One of two folding blades on a spraying drone's rotor that turns clockwise, seen from above.

- Pivot axis 35 mm from the rotor axis; the neighbouring rotor's axis is 1,272 mm away, with blades of the same length.
- The root turns on a 10 mm sleeve in a gap 13 mm high, with two washers (22 × 1 mm) and a spring of 0.8 mm.
- Hub posts stand 18 mm from the pivot, on the rotor's side. The blade folds about 100° each way.
- The rotor lifts 126 N in hover on about 1.2 kW at the shaft, and 265 N at full thrust. It never exceeds 3,000 rpm.
- Leaves, pesticide mist, sun; 0 to 40 °C. Blades are replaced often, so price counts.
- Make 12,000 a year.

A twisted blade that is replaced often should come finished from a mould: PA6-GF30, gated at the root and parted along its leading and trailing edges.

It reaches 518 mm from the pivot. That makes the rotor 1,106 mm across, with 166 mm between neighbouring tips; at 3,000 rpm the tips move at 174 m/s. Pitch falls from 20° near the root to 7° at the tip, and the chord from 75 to 21 mm. Sections are fullest near the nose, and the trailing edge is thickened so that it fills.

The root is 10.2 mm thick, what washers and spring leave free, with a 13 mm radius that clears the posts. So thick a section would sink and hold voids. Four grooves along the load core the neck, and eleven 2 mm pins from each face core the eye but leave its rim tied to the bore.

The pull at speed, an estimated 3.2 kN, must be proven on a spin stand.

The part in CadQuery (millimetres):

```python
"""Blade CW."""

import math
import cadquery as cq

DRAFT = 1
ROOT_R = 13
ROOT_T = 10.2
ROOT_GROOVES, NECK_FROM, NECK_SKIN, NECK_FAN = (-8.4, -2.85, 2.85, 8.4), 24, (3.9, 4.2, 3.8, 6.6), ((1, 0), (1.25, 2), (1.2, 3.5), (1.1, 4))
ROOT_WEB, GROOVES_FROM, EYE_CORES, EYE_CORE_R, EYE_CORE_D = 3.4, 7.5, range(60, 301, 24), 10.5, 2  # pins core the eye, and leave its rim tied to its hub
TRAILING_LAND = 0.3  # added to the trailing edge, so that it fills and doesn't tear
FOIL_NOSE = 0.6  # sections are about a tenth of the chord thick and fullest near the nose, so that the blade neither twists up nor flutters
BLADE_ROWS = [  # span from the pivot, leading edge y and z, chord, pitch, thickness
    (16, 12, 0, 24, 0, 9.6), (30, 15, 0.5, 31, 3, 10), (44, 19, 3, 44, 12, 9), (60, 23, 6.5, 62, 18, 7.2),
    (85, 27, 9.5, 74, 20, 5.6), (120, 28, 11.5, 75, 18, 5.6), (170, 26, 13.5, 69, 15.5, 5.4), (230, 23, 14.5, 61, 13.5, 5.3),
    (295, 20, 15.5, 53, 11.5, 4.7), (360, 16, 15.5, 45, 10, 3.9), (415, 13, 13.5, 39, 9, 3.2), (460, 9, 9.5, 34, 8.5, 2.5),
    (494, 2, 3.5, 28, 8, 2.2), (518, -8, -4.5, 21, 7, 2)]


def blade_point(row, hand, angle):
    """A point of a cambered section: the leading edge at 0, the back at 90, the trailing edge at 180 degrees."""
    span, y, z, chord, pitch, t = row
    a, foil = math.radians(angle), min(pitch / 7, 1)
    u = (1 - math.cos(a)) / 2
    camber = foil * 0.16 * chord * u * (1 - u) - u * chord * math.sin(math.radians(pitch))
    across = t * math.sin(a) * (1 + FOIL_NOSE * foil * math.cos(a)) + foil * TRAILING_LAND * u ** 3 * math.tanh(5 * math.sin(a))
    return cq.Vector(span, hand * (y - u * chord * math.cos(math.radians(pitch))), z + camber + across / 2)


def neck_grooves(hand):
    """They core the thick neck from below, run along the load and fade out."""
    def section(row, y, skin, start=0):
        span, edge, _, chord, pitch, _ = row
        floor = blade_point(row, hand, math.degrees(math.acos(1 - 2 * (edge - y) / (chord * math.cos(math.radians(pitch)))))).z - skin
        corners = ((0, -0.9, floor), (0, 0.9, floor), (1, 1.3, floor - 12), (1, -1.3, floor - 12))
        return cq.Wire.makePolygon([cq.Vector(start - lean if start else span, hand * (y + side), z) for lean, side, z in corners], close=True)

    rows = BLADE_ROWS[1:5]
    return [cq.Solid.makeLoft([section(rows[0], y, NECK_SKIN[0], NECK_FROM), *[section(row, y * fan + shift, skin) for row, (fan, shift), skin in zip(rows, NECK_FAN, NECK_SKIN)]], True)
            for y in ROOT_GROOVES]


hand = -1

angles = (90, 120, 145, 163, 173, 180, 187, 197, 215, 240, 270, 300, 325, 343, 353, 0, 7, 17, 35, 60)
knots = [(a - 90) % 360 for a in angles] + [360]
sections = [
    cq.Wire.assembleEdges([cq.Edge.makeSpline([blade_point(row, hand, a) for a in angles], periodic=True, parameters=knots)])
    for row in BLADE_ROWS
]
blade = cq.Workplane(obj=cq.Solid.makeLoft(sections))

root_outline = (
    cq.Sketch()
    .push([((30 - ROOT_R) / 2, 0)])
    .rect(30 + ROOT_R, 2 * ROOT_R)
    .reset()
    .vertices("<X")
    .fillet(12)
    .reset()
    .vertices(">X")
    .fillet(4)
    .reset()
)
root = (
    cq.Workplane("XY")
    .placeSketch(root_outline)
    .extrude(ROOT_T / 2, taper=DRAFT)
    .mirror("XY", union=True)
    .faces(">Z")
    .workplane(origin=(0, 0, 0))
    .hole(10.2)
)

# the root is cored from both faces
core_depth = (ROOT_T - ROOT_WEB) / 2
eye_core = cq.Solid.makeCone(
    EYE_CORE_D / 2,
    EYE_CORE_D / 2 - core_depth * math.tan(math.radians(DRAFT)),
    core_depth,
    cq.Vector(0, 0, -ROOT_T / 2),
    cq.Vector(0, 0, 1),
)
eye_cores = (
    cq.Workplane("XY")
    .polarArray(EYE_CORE_R, EYE_CORES[0], EYE_CORES[-1] - EYE_CORES[0], len(EYE_CORES))
    .eachpoint(eye_core, True)
)

groove_outline = cq.Sketch().rect(NECK_FROM - 3 - GROOVES_FROM, 2.4).vertices().fillet(1).reset()
groove = (
    cq.Workplane("XY", origin=(0, 0, -ROOT_T / 2 - 0.5))
    .placeSketch(groove_outline)
    .extrude(core_depth + 0.5, taper=DRAFT)
)
root_grooves = (
    cq.Workplane("XY")
    .pushPoints([((GROOVES_FROM + NECK_FROM - 3) / 2, y) for y in ROOT_GROOVES])
    .eachpoint(groove.val(), True)
)

part = root.union(blade)
for cores in (eye_cores, root_grooves):
    part = part.cut(cores).cut(cores.rotate((0, 0, 0), (1, 0, 0), 180))
for neck_groove in neck_grooves(hand):
    part = part.cut(cq.Workplane(obj=neck_groove))

result = part
```
